Pushing and pulling with up to 1,050 N, a hydraulic actuator turns the crank of a gas turbine's guide vanes, and a link must join its rod to the crank's arm. The two joints are 115 mm apart, and rod and arm end in flat faces in one plane; on each face stands a shoulder screw of 5.94 mm, whose head leaves 3.2 mm for the link. The rod travels 11 mm, the link tilts by less than half a degree, it works in the open beside the compressor casing, and 24 are needed a year.

Both joints lie in one plane, so a flat strip is enough. It is laser-cut from 3 mm stainless 304, which needs no coating that would rub off at the joints. The screws then leave it 0.2 mm of side play.

Pushing is the harder case, because a thin strip can buckle. With a width of 13 mm and pinned ends it holds π² × 193,000 × 29 / 115² = 4.2 kN, four times the load. A 2 mm strip would hold only 1.2 kN, hardly more than the actuator gives.

Beside each 6 mm hole 3.5 mm of metal is left, and the pull there is 1,050 / (7 × 3) = 50 MPa. The ends are round about the holes.

The holes are drilled and reamed instead of cut by the laser. Their play of 0.06 mm on the screws goes straight into the vane angle, and a rough, tapered hole would soon add to it.

The model, in build123d:

```python
"""Vane link."""

from typing import NamedTuple
from build123d import *

LINK_LENGTH = 115
UP = (Align.CENTER, Align.CENTER, Align.MIN)
DOWN = (Align.CENTER, Align.CENTER, Align.MAX)
AFT = 1


def axial(x, y=0, z=0, way=AFT):
    """A place whose Z points along X, or against it if way is -1."""
    return Pos(x, y, z) * Rot(0, 90 * way, 0)


class Holes(NamedTuple):
    """Like holes that run against the Z of their places; a spot face clears what stands above them."""
    places: list
    d: float
    depth: float
    kind: str = "drill"  # or ream, bore, tap, spot
    pitch: float = 0
    sink: float = 0  # diameter of a countersink

    @property
    def core_depth(self):
        return self.depth + 2 * self.pitch


def cut_holes(table):
    bores = []
    for holes in table:
        with BuildPart(mode=Mode.PRIVATE) as hole:
            Cylinder(holes.d / 2, holes.depth, align=UP if holes.kind == "spot" else DOWN)
            if holes.kind == "tap":
                Cylinder((holes.d - holes.pitch) / 2, holes.core_depth, align=DOWN)
            if holes.sink:
                Cone(0, holes.sink / 2, holes.sink / 2, align=DOWN)
        bores += [place * hole.solid() for place in holes.places]
    add(bores, mode=Mode.SUBTRACT)


LINK_WIDTH, LINK_SHEET = 13, 3
LINK_HOLES = [Holes([axial(LINK_SHEET, 0, z) for z in (0, LINK_LENGTH)], 6, LINK_SHEET, "ream")]

with BuildPart() as link:
    with BuildSketch(Plane.YZ):
        SlotCenterPoint((0, LINK_LENGTH / 2), (0, 0), LINK_WIDTH)
    extrude(amount=LINK_SHEET)
    cut_holes(LINK_HOLES)

result = link.part
```
